Fine wood dust must stay out of an electrical box, and this part seals its removable cover. The box has a flat steel rim, 340 × 320 mm outside and 18 mm wide, and the cover is a flat 3 mm sheet. From the rim's centre, eight M5 screws sit at the corners (±161, ±151) and in the middle of each side. A washer 10 mm across and 1 mm thick lies round each screw between rim and cover, and sets the gap. The cover comes off for service and goes back on the same seal. The yearly number is 150.

The washers fix the gap at 1 mm, so the seal needs a free thickness above that. Closed-cell foam 1.5 mm thick is squeezed by a third. The screws can then be tightened fully without crushing it or bowing the cover.

The gasket copies the rim, 340 × 320 mm and 18 mm wide. Its eight holes are 10.5 mm, which clears the washers and leaves 3.75 mm of foam on each side of them, so the seal runs unbroken round the box.

It is laser-cut in one piece from sheet. That leaves no joints at the corners, and 150 a year need no cutting die.

CAD program (FreeCAD, mm):

```python
"""Box gasket."""

import FreeCAD as App
import Part
from FreeCAD import Vector

WASHER = {5: (5.3, 10, 1), 6: (6.4, 12, 1.6), 8: (8.4, 16, 1.6), 10: (10.5, 20, 2), 12: (13, 37, 3)}  # ISO 7089; M12 is the large ISO 7093
FRAME_W = 18
GASKET_T = 1.5
BOX_W = 340
BOX_H = 320


def span(size):
    return -size / 2, size / 2


def rim_screws(width, height):
    """At the corners of a frame, and in the middle of each side."""
    return [(x * (width - FRAME_W) / 2, z * (height - FRAME_W) / 2) for x in (-1, 0, 1) for z in (-1, 0, 1) if x or z]


COVER_SCREWS = rim_screws(BOX_W, BOX_H)


def block(x, y, z, r):
    """A box between two values on each axis; r rounds its edges along Z."""
    (x0, x1), (y0, y1), (z0, z1) = x, y, z
    solid = Part.makeBox(x1 - x0, y1 - y0, z1 - z0, Vector(x0, y0, z0))
    return solid.makeFillet(r, [e for e in solid.Edges if e.BoundBox.ZLength > (z1 - z0) / 2])


def pierce(solid, points, d, length):
    """Laser-cut holes from these points along Z."""
    return solid.cut([Part.makeCylinder(d / 2, length, Vector(*point)) for point in points])


def rim(width, heights, t, r):
    outer = block(span(width), heights, (0, t), r)
    inner = block(span(width - 2 * FRAME_W), (heights[0] + FRAME_W, heights[1] - FRAME_W), (0, t), 3)
    return outer.cut(inner)


width = BOX_W
heights = span(BOX_H)
r = 3
screws = COVER_SCREWS

part = rim(width, heights, GASKET_T, r)
part = pierce(part, [(x, z, 0) for x, z in screws], WASHER[5][1] + 0.5, GASKET_T)

result = part
Part.show(result)
```
